Close a small insulating cup that holds a gate spring. Datum: the centre of the cup's rim, z up, mm.

The cup is 5.2 across outside and straight for 1.2 below the rim. A flat brass pad, 4.4 across and 0.3 thick, lies on the rim, and its 1.4 wide tail leaves toward +x. The spring pushes the pad up with 2.4 N. The cap must keep the pad on the rim and pass that force to a stop at z 1.1, the roof of a recess 7.6 across.

Below, a copper strap ends at z −1.3, with a 5.5 hole in which the cup stands on a sprung pin. As fitted, the cup's underside is 0.5 above the chip. If the closed unit is pressed down during assembly, before the stop is fitted, the cup must not hit the chip.

Working temperature is 120 °C. The cap will never be opened again. 20,000 a year.

Since it never opens, the cap needs no latch: it is bonded to the cup. I mould it in PPS-GF40 for the heat.

The roof is 0.8 mm thick. With the 0.3 mm pad under it, its top meets the stop at z 1.1. A 5.4 mm bore leaves 0.1 mm all round the cup for adhesive, and the skirt laps 0.9 mm down the cup's straight part.

Outside it is 7.2 mm across. That clears the recess by 0.2 mm each side and is wider than the 5.5 mm hole, so a unit that is pressed down lands on the strap. As fitted, the skirt stays 0.4 mm above the strap. The spring force therefore goes into the stop, and the skirt still lands before the cup has used up its 0.5 mm.

One slot, 1.8 mm wide and open at the bottom, lets the cap drop over the pad's tail. The top edge has a small chamfer.

CAD program (build123d, mm):

```python
"""Contact cap. Here z = 0 is the pin's tip, on the chip; the cup's rim, the brief's datum, is at z = 4.8."""

from build123d import *

PLAY = 0.2
PIN_L = 2
PIN_HEAD_H = 0.4
SPRING_L = 2.4
CUP_D = 5.2
SHELL = 0.8
CAP_D, CAP_SKIRT = 7.2, 1.2
LUG_T = 0.3
LUG_TAIL = 1.4
SPRING_Z = PIN_L + PIN_HEAD_H
LUG_Z = SPRING_Z + SPRING_L
CONTACT_H = LUG_Z + LUG_T + SHELL
HANGING = (Align.CENTER, Align.CENTER, Align.MAX)
FROM_X = (Align.MIN, Align.CENTER)


def level(z):
    return Plane.XY.offset(z)


def cap_hollow():
    """The seat for the cup, and the slot for the lug's tail."""
    with BuildPart() as room:
        with BuildSketch(level(CONTACT_H - SHELL)):
            Circle((CUP_D + PLAY) / 2)
            Rectangle(CAP_D, LUG_TAIL + 2 * PLAY, align=FROM_X)
        extrude(amount=-CAP_SKIRT)
    return room.part


with BuildPart() as cap:
    with Locations(level(CONTACT_H)):
        Cylinder(CAP_D / 2, SHELL + CAP_SKIRT, align=HANGING)
    chamfer(cap.edges().sort_by(Axis.Z)[-1], PLAY)
    add(cap_hollow(), mode=Mode.SUBTRACT)

result = cap.part
```
